Please design the carrier for the electrical units in a machine base, 300 a year. The units weigh 3.4 kg and are wired on the bench; later they must come off from above, with the carrier in place.

Datum: machine centreline, front row of tray nuts; y runs rearward, in mm. The tray has M4 nuts at (±166, 0), (±166, 112), (166, 335) and (−48, 335), under 6 mm spacers.

M4 fixings for the units:
- DIN rail: x −148, 2, 152; y 51
- wire duct: x −39, 151; y 133
- mains filter: x −46, 2; y 313
- supply straps: x −138, −88; y 115, 341
- four drives: x −10, 50, 98, 146; y 277, each with an M3 shoulder screw at y 165

Screws reach 5 mm below the units. Posts of 25 mm diameter stand at (±165, −29) and (±190, 308); the rear panel is at y 351.5.

Everything is fixed from above and nobody can hold a nut in the 6 mm gap below, so the threads have to be in the carrier itself. That settles a flat plate 5 mm thick: an M4 thread gets seven turns, and screws that reach 5 mm end flush with the underside.

The outline is 348 x 356 mm. Its sides, at x ±174, pass the rear posts with 3.5 mm to spare. It runs from y −8 to 348, which clears the front posts by 8.5 mm and the rear panel by 3.5 mm.

The blank is laser cut from aluminium 5052-H32. The holes are then drilled in a jig, and fifteen M4 and four M3 threads are tapped right through. Six 4.5 mm clearance holes take the screws to the tray. The corners have a 4 mm radius. There are no folds, so the units stand on one flat face.

The part in FreeCAD (millimetres):

```python
"""Gear plate. Its origin is the middle of the top face, so the brief's datum, the front row of tray nuts, is at y = -170.
In the constants and lists of spots below, that row is at y = 77."""

import FreeCAD as App
import Part
from FreeCAD import Vector

SIDES = (-1, 1)
MAINS_FILTER = (38, 28, 48)  # width, height, holes
GEAR_W, GEAR_L, GEAR_T, GEAR_Y = 348, 356, 5, 247
GEAR_FEET = [(s * 166, y) for s in SIDES for y in (77, 189)] + [(166, 412), (-48, 412)]
MOTOR_SUPPLY_SPOT, MAINS_FILTER_SPOT = (-113, 305), (-22, 390)
MOTOR_SUPPLY = (215, 115, (150, 50), 4, 9)
STRAP_HOLES = 226
DRIVE_X = (50, 98, 146)
CONTROLLER_X = -10
DRIVE_Y = 298
DRIVE_HOLES = 112
KEEPER_THREAD = (3, 4.5)
DIN_X = 2
DIN_Y = 128
DIN_HOLES = [(-150, 0), (0, 0), (150, 0)]
DUCT_SPOT = (56, 210)
DUCT = (220, 30, 40)
CLEARANCE = {2.5: 2.9, 3: 3.4, 4: 4.5, 5: 5.5, 6: 6.6, 8: 9}


def pair(dx, dy=0, x=0, y=0):
    return [(x + s * dx / 2, y + s * dy / 2) for s in SIDES]


KEEPERS = [(x, DRIVE_Y - DRIVE_HOLES / 2) for x in (*DRIVE_X, CONTROLLER_X)]

# The straps run along y under the motor supply, 25 to each side of its middle
STRAP_SCREWS = [spot for x, y in pair(MOTOR_SUPPLY[2][1], 0, *MOTOR_SUPPLY_SPOT) for spot in pair(0, STRAP_HOLES, x, y)]
DRIVE_SCREWS = [(x, DRIVE_Y + DRIVE_HOLES / 2) for x in (*DRIVE_X, CONTROLLER_X)]
MAINS_FILTER_SCREWS = pair(MAINS_FILTER[2], 0, *MAINS_FILTER_SPOT)
DIN_SCREWS = [(DIN_X + x, DIN_Y + y) for x, y in DIN_HOLES]
DUCT_SCREWS = pair(DUCT[0] - 30, 0, *DUCT_SPOT)


def bore(d, spots):
    """Cutters through the plate, whose middle is at y = GEAR_Y among the spots."""
    return [Part.makeCylinder(d / 2, GEAR_T + 2, Vector(x, y - GEAR_Y, -GEAR_T - 1)) for x, y in spots]


plate = Part.makeBox(GEAR_W, GEAR_L, GEAR_T, Vector(-GEAR_W / 2, -GEAR_L / 2, -GEAR_T))
plate = plate.makeFillet(4, [e for e in plate.Edges if e.BoundBox.ZLength > GEAR_T / 2])

holes = bore(CLEARANCE[4], GEAR_FEET)
holes += bore(KEEPER_THREAD[0], KEEPERS)
holes += bore(4, STRAP_SCREWS + DRIVE_SCREWS + MAINS_FILTER_SCREWS + DIN_SCREWS + DUCT_SCREWS)
plate = plate.cut(Part.makeCompound(holes))

result = plate
Part.show(result)
```
